The push handle of a mobile disinfection tower is joined to its central column by four identical horizontal arms at right angles. Design the arm.

Datum: the column's axis at handle height, with x along the arm.

- Column: upright stainless tube, 50 mm in diameter.
- Handle: horizontal stainless tube, 28 mm in diameter, its centreline crossing at x = 203. Both joints are permanent.
- Lamp ends 18.5 mm in diameter stand at x = 104, 28 mm to either side, and must stay clear.
- On one of the four arms, the upright 4 mm hinge rod of a lamp guard enters from below at x = 144, y = -3.5. Its tip ends 4 mm below the arm's axis; the arm must steady it while it turns.
- A person may lean on the handle with 300 N, and one arm may carry all of it.
- Wiped with disinfectant. 600 a year.

With one arm taking the full 300 N, the moment at the column's face is 300 × (203 - 25) = 53 N m. Stainless tube of 25 × 2 mm has a section modulus of 770 mm³, so it sees 69 MPa, about a third of 304's yield. The tube also leaves 6 mm to the lamp ends on each side.

The arm is sawn from tube and welded at both ends. One end is notched to the 50 mm column, the other to the 28 mm handle, a quarter turn apart because one tube is upright and the other lies flat. Close-fitting notches hold the arm in line and keep the weld gap small.

A 5 mm hole through the lower wall takes the hinge rod with 0.5 mm all round. All four arms have it, so there is only one part to make. It also vents each tube during welding. It sits where the bending moment has fallen to a third.

The part in FreeCAD (millimetres):

```python
"""Arm. Notched at one end for the column (CORE) and at the other for the handle. The hole in its underside vents it, and in one of the four arms takes the hinge rod."""

import math
import FreeCAD as App
import Part
from FreeCAD import Vector

THIN = 1.5  # from the arm's centreline to the near side of the hinge rod, seen from above
DOWN = Vector(0, 0, -1)
CORE_D = 50
HANDLE_W = 406
HANDLE_D = 28
SPOKE_D = 25
SPOKE_WALL = 2
SPOKE_HOLE = 5
ROD_D = 4
GUARD_R = 142
ROD_R = GUARD_R + ROD_D / 2
ROD_Y = ROD_D / 2 + THIN
ROD_X = math.sqrt(ROD_R ** 2 - ROD_Y ** 2)

length = HANDLE_W / 2 - 5
spoke = Part.makeCylinder(SPOKE_D / 2, length, Vector(0, 0, 0), Vector(1, 0, 0))
bore = Part.makeCylinder(SPOKE_D / 2 - SPOKE_WALL, length, Vector(0, 0, 0), Vector(1, 0, 0))
core = Part.makeCylinder(CORE_D / 2, 2 * SPOKE_D, Vector(0, 0, SPOKE_D), DOWN)
handle = Part.makeCylinder(HANDLE_D / 2, 2 * SPOKE_D, Vector(HANDLE_W / 2, -SPOKE_D, 0), Vector(0, 1, 0))
hole = Part.makeCylinder(SPOKE_HOLE / 2, SPOKE_D, Vector(ROD_X, -ROD_Y, 0), DOWN)

result = spoke.cut(bore).cut(core).cut(handle).cut(hole).removeSplitter()
Part.show(result)
```
